The lower end of a vacuum bottle needs a ring that joins the copper end wall to a bellows and carries a stem guide on its air side. Heights run inwards from the wall's outer face. The wall is 1.5 mm thick with a 40.2 mm hole. The bellows is 35 mm across; its plain end, 26 mm in bore and 2 mm long, starts at 12 mm. The guide has a 23.9 mm body, and a flange 37 mm wide and 3 mm thick whose inner face lies at 5 mm. Four M3 × 6 screws on a 30 mm circle hold it, with heads 1.65 mm high that must not stand out past the wall. The guide may be pulled outwards with 150 N. A getter strip 4 mm wide needs a place on the vacuum side, out of the arc's sight. Joints are furnace-brazed and vacuum-tight; 12,000 rings a year.

M3 threads only 4 mm deep have to hold here after a brazing furnace, which would leave copper soft. I turn the ring from 304L hollow bar, drill and tap it, and nickel-plate it so that the braze wets.

A 40 mm spigot fills the wall's hole, and a 44 mm shoulder bears on the wall's inner face. On the air side a recess, 37.5 mm wide and 5 mm deep, takes the guide's flange and screw heads, 4.65 mm together.

The M3 holes are blind. They are drilled 5 mm deep plus the point, which leaves about 1.5 mm of steel to the vacuum. The 36 mm boss gives them their depth, and the getter lies round its outside, on a 5.5 mm long band. Above it a neck of 25.8 mm, 2 mm high, centres the bellows' end with a 0.2 mm braze gap. The 24 mm bore locates the guide.

The model, in OpenSCAD:

```openscad
// End ring. Brazed into the lower cup. Its neck centres the bellows; the guide is screwed to blind holes on its air side.

$fn = 96;

BRAZE_GAP = 0.2;  // on the diameter
CUP_T = 1.5;

// end ring
END_D = 44;
END_SPIGOT_D = 40;
END_BOSS_D = 36;
END_BORE = 24;
END_SHOULDER = 6.5;
END_H = 12;

// sinks the guide's flange and screws in the end ring
RECESS_D = 37.5;
RECESS_H = 5;

EDGE = 0.3;  // lead-in chamfers
DRILL_POINT = 140;
BELLOWS_BORE = 26;
CUFF_L = 2;  // each plain end of the bellows is brazed round a neck, on the end ring and on the stem
NECK_D = BELLOWS_BORE - BRAZE_GAP;
GUIDE_FILLET = 0.5;
GUIDE_SCREWS = 4;
GUIDE_CIRCLE = 30;
GUIDE_SCREW_D = 3;
END_TAP_L = 4;
END_DRILL = 2.5;
END_DRILL_L = 5;

eps = 0.01;

// The room of a blind tapped hole, from z = 0 upward.
module tapped_hole(d, length, drill, drill_l) {
    point = drill / 2 / tan(DRILL_POINT / 2);
    rotate_extrude()
        polygon([
            [0, -eps],
            [d / 2, -eps],
            [d / 2, length],
            [drill / 2, length],
            [drill / 2, drill_l],
            [0, drill_l + point]
        ]);
}

module ring() {
    top = END_H + CUFF_L;
    rotate_extrude()
        polygon([
            [RECESS_D / 2, 0],
            [END_SPIGOT_D / 2, 0],
            [END_SPIGOT_D / 2, CUP_T],
            [END_D / 2, CUP_T],
            [END_D / 2, END_SHOULDER],
            [END_BOSS_D / 2, END_SHOULDER],
            [END_BOSS_D / 2, END_H],
            [NECK_D / 2, END_H],
            [NECK_D / 2, top - EDGE],
            [NECK_D / 2 - EDGE, top],
            [END_BORE / 2, top],
            [END_BORE / 2, RECESS_H + GUIDE_FILLET],
            [END_BORE / 2 + GUIDE_FILLET, RECESS_H],
            [RECESS_D / 2, RECESS_H]
        ]);
}

difference() {
    ring();
    for (i = [0 : GUIDE_SCREWS - 1])
        rotate([0, 0, 45 + i * 360 / GUIDE_SCREWS])
            translate([GUIDE_CIRCLE / 2, 0, RECESS_H])
                tapped_hole(GUIDE_SCREW_D, END_TAP_L, END_DRILL, END_DRILL_L);
}
```
